Yearly need: 900. The disc carries three swinging blades under a mower's cutting motor and turns at 3,000 rpm, either way.

It is centred on a 19.8 mm spigot of the hub and held against the hub's 50 mm flange. The hub has three M4 holes on a 32 mm circle.

The blade tips must sweep a 226 mm circle. A blade reaches 27 mm from its pivot to its tip and weighs 3 g; its centre of mass is 10 mm outside the pivot. It hangs below the disc on an M4 shoulder screw with 6 mm of thread, and must be free to fold back under the disc when it hits something. Blades are changed often, from below. The disc meets wet grass, stones and twigs.

Tips at 113 mm and blades of 27 mm put the pivots on an 86 mm radius. Three of them, 120° apart, keep the disc in balance.

I make it a plain flat round, 190 mm across, laser-cut from 3.04 mm 5052 aluminium. It needs no bends, and the cut profile is symmetrical. The tips stand out 18 mm beyond the edge; a folded blade's tip lies well under the disc.

Each pivot hole is 5.4 mm, for a pressed-in M4 nut. The thread is then steel, and only a screw has to be handled when a blade is changed. At speed a blade pulls 0.003 × 0.096 × 314² = 28 N. The 6.3 mm of metal outside each hole sees under 1 MPa of shear from that, so knocks matter more than spin.

The centre hole is 20 mm, for the spigot, with three 4.5 mm screw holes round it, turned 60° from the blades.

The part in FreeCAD (millimetres):

```python
"""Cutting disc."""

import math

import FreeCAD as App
import Part
from FreeCAD import Vector

THICK = 3.04
CLEAR = {3: 3.4, 4: 4.5, 5: 5.5, 6: 6.6, 8: 9, 12: 12.5}
CLINCH_HOLE = {3: 4.2, 4: 5.4, 5: 6.4}
BLADE_R = 86
DISC_D = 190
DISC_PILOT = 20
DISC_PCD = 32


def ring(pcd, count, start=0):
    return [(pcd / 2 * math.cos(math.radians(start + 360 * k / count)), pcd / 2 * math.sin(math.radians(start + 360 * k / count))) for k in range(count)]


disc = Part.makeCylinder(DISC_D / 2, THICK)
holes = []
for spots, diameter in (([(0, 0)], DISC_PILOT), (ring(DISC_PCD, 3, 60), CLEAR[4]), (ring(2 * BLADE_R, 3), CLINCH_HOLE[4])):
    for x, y in spots:
        holes.append(Part.makeCylinder(diameter / 2, THICK + 2, Vector(x, y, -1)))

result = disc.cut(holes)
Part.show(result)
```
